- Carries two accessory holders behind a folding keyboard tray, and stops the tray when level and when folded up 80°.
- Datum: the tray's fold axis and the column's middle.
- Column: rear face 13 mm behind the axis, ending 52 below it. M5 screws come through at ±30, 32 below the axis, and stand 7 out.
- Tray: two cheeks, from 50 to 56 on each side. When level, their rear edges stand upright 13 behind the axis, from 66 below it to 13 above.
- Holders: their backs lie in the plane of the column's rear face. M3 screws at 97 right and 112 left, 20 and 38 below the axis, stand 5 out.
- Load: 22 N m from the tray on its level stop.
- Indoors; 120 a year.

Column, holders and level cheeks all meet one plane, 13 behind the axis. A flat bar on that plane serves all three: 5052 plate, 264 x 40 x 8, laser-cut, drilled, tapped, tumbled and coated. The holes are drilled because M3 needs 2.5 mm, too fine for a laser in 8 mm plate.

Its upper edge sets the folded stop. As the tray turns, the cheeks' rear edges swing round the axis and meet the bar's corner. For 80° that corner must lie 13 x tan 40° = 10.9 below the axis. The lower edge is at 51, just above the column's end, for the longest lever on the level stop.

There 22 N m gives 22 / 0.051 = 430 N, or 215 N a cheek, acting 23 mm outside the M5 screws. At their holes the section is 35 x 8² / 6 = 373 mm³, so the stress is 13 MPa.

The 8 mm also takes the screws' 7 and 5 mm of thread without nuts. The ends reach 25 and 30 past the holder screws.

CAD program (CadQuery, mm):

```python
"""Crossbar."""

from math import radians, tan
import cadquery as cq

COLUMN_D = 25
FOLD_Y = 12
FOLD = 80
CHEEK = COLUMN_D - FOLD_Y
HOLDER_Z = -51
HOLDER_SCREW_ZS = (-38, -20)
MOUSE_X = 97
SCANNER_X = -112
CROSSBAR_XS = (SCANNER_X - 30, MOUSE_X + 25)
CROSSBAR_T, CROSSBAR_SCREWS = 8, [(-30, -32), (30, -32)]

HOLDER_SCREWS = [(x, z) for x in (MOUSE_X, SCANNER_X) for z in HOLDER_SCREW_ZS]

x0, x1 = CROSSBAR_XS
top = -CHEEK * tan(radians(FOLD / 2))

bar = (
    cq.Workplane("XZ", origin=(0, CHEEK + CROSSBAR_T, 0))
    .moveTo((x0 + x1) / 2, (HOLDER_Z + top) / 2)
    .rect(x1 - x0, top - HOLDER_Z)
    .pushPoints(CROSSBAR_SCREWS)
    .circle(5 / 2)
    .pushPoints(HOLDER_SCREWS)
    .circle(3 / 2)
    .extrude(CROSSBAR_T)
)

result = bar
```
